The open lower end of a lifting mast's outer tube needs closing against dirt and splashes, and the sliding pads there need something to hold them in place while the mast travels. Taking the centre of that end as datum, the outer tube is 132 mm square with inner faces 63.2 mm from the axis and M5 threads in corner ports at x and y ±58, whose bosses have a radius of 5 mm; the inner tube running through it is 116 mm square with 16 mm corners. Eight pads, 26 mm across and 5.15 mm thick, sit 15 mm above the end and 26 mm to each side of every face's middle, and friction drags each along the tube with up to 40 N. It lives outdoors, and 40 are needed a year.

Closing the end and caging the pads can be one piece. A ring 6 mm thick and 135 mm square covers the outer tube's end and leaves 0.7 mm round the inner tube, close enough to keep coarse dirt out without rubbing. Grit finer than that gap and some splashed water can still get in, so the ring alone doesn't close the end as needed. A frame of 5 mm oiled wool felt must be added, glued under the ring once its screws are in. Its opening, 114 mm square with 15 mm corners, presses the felt 1 mm against the inner tube all round.

From the ring, four tongues reach 36 mm up between the tubes. They are 4 mm thick in a 5.2 mm gap, so the pads stand proud on both sides and take all the side load. Each tongue is 88 mm wide, which stays clear of the corner ports, and has two 26 mm holes for its pads. Beside the holes 36 x 4 mm is left; the drag of two pads, 80 N, gives 0.6 MPa there.

Four countersunk M5 holes at the corners keep the underside flush. Thin tongues on a frame would mean milling away nearly a whole block, so I print it in PA12 powder, which is tough enough for them and needs no supports.

The model, in build123d:

```python
"""Column collar. Surrounds the inner tube without touching it; its four tongues hold the lower sliders between the tubes."""

from build123d import *

CLEAR = {2: 2.4, 3: 3.4, 4: 4.5, 5: 5.5, 6: 6.6, 8: 9}  # ISO 273 clearance holes
INNER = 116
INNER_R = 16
OUTER = 132
OUTER_R = 14
OUTER_WALL = 2.8
OUTER_PORT = 58
MOUTH_T = 6
MOUTH_SLEEVE = 36
SLIDER_D = 26
SLIDER_SIDE = 26
SLIDER_IN = 15
SLIDER_PLAY = 0.05  # each column's sliders are faced to the measured gap of its own two tubes, less this
SLIDER_T = (OUTER - INNER) / 2 - OUTER_WALL - SLIDER_PLAY
X, Y, Z = Vector(1, 0, 0), Vector(0, 1, 0), Vector(0, 0, 1)
CUT = Mode.SUBTRACT


def pm(size):
    return (-size, size)


def at(x=0, y=0, z=0, way=Z, across=None):
    """A place whose z points along way: out of the face, for a screw or a hole."""
    return Location(Plane((x, y, z), x_dir=across or (Y if abs(way.X) > 0.9 else X), z_dir=way))


def grid(xs, ys, zs, way=Z):
    xs, ys, zs = (v if isinstance(v, (tuple, list)) else (v,) for v in (xs, ys, zs))
    return [at(x, y, z, way) for x in xs for y in ys for z in zs]


def corners(half, z, way=Z):
    x, y = half if isinstance(half, tuple) else (half, half)
    return grid(pm(x), pm(y), z, way)


def on(frames, places):
    return [f * p for f in (frames if isinstance(frames, list) else [frames]) for p in (places if isinstance(places, list) else [places])]


def raised(places, by):
    return on(places, Pos(0, 0, by))


def bosses(d, depth, places, mode=Mode.ADD):
    """Cylinders that reach from each place down into the work."""
    with Locations(*on(Pos(), places)):
        Cylinder(d / 2, depth, align=(Align.CENTER, Align.CENTER, Align.MAX), mode=mode)


def holes(d, depth, places):
    bosses(d, depth, places, CUT)


def countersinks(thread, depth, places):
    """For ISO 10642 screws."""
    with Locations(*places):
        CounterSinkHole(CLEAR[thread] / 2, 1.12 * thread, depth, 90)


def rounded(w, h, r, plane=Plane.XY, wall=0):
    with BuildSketch(plane) as sketch:
        RectangleRounded(w, h, r)
        if wall:
            RectangleRounded(w - 2 * wall, h - 2 * wall, max(r - wall, 0.5), mode=CUT)
    return sketch.sketch


QUARTERS = [Rot(0, 0, 90 * k) for k in range(4)]
SLIDERS = on(QUARTERS, grid(INNER / 2, pm(SLIDER_SIDE), 0, X))

with BuildPart() as collar:
    extrude(rounded(OUTER + 3, OUTER + 3, OUTER_R - 1), -MOUTH_T)
    chamfer(collar.edges().group_by(Axis.Z)[-1], 1)
    extrude(rounded(INNER + 1.4, INNER + 1.4, INNER_R), -MOUTH_T, mode=CUT)
    with PolarLocations(INNER / 2 + 2.7, 4):
        Box(4, 2 * SLIDER_SIDE + SLIDER_D + 10, MOUTH_SLEEVE, align=(Align.CENTER, Align.CENTER, Align.MIN))
    holes(SLIDER_D, SLIDER_T, on(Pos(0, 0, SLIDER_IN), raised(SLIDERS, SLIDER_T)))
    countersinks(5, MOUTH_T, corners(OUTER_PORT, -MOUTH_T, -Z))

result = collar.part
```
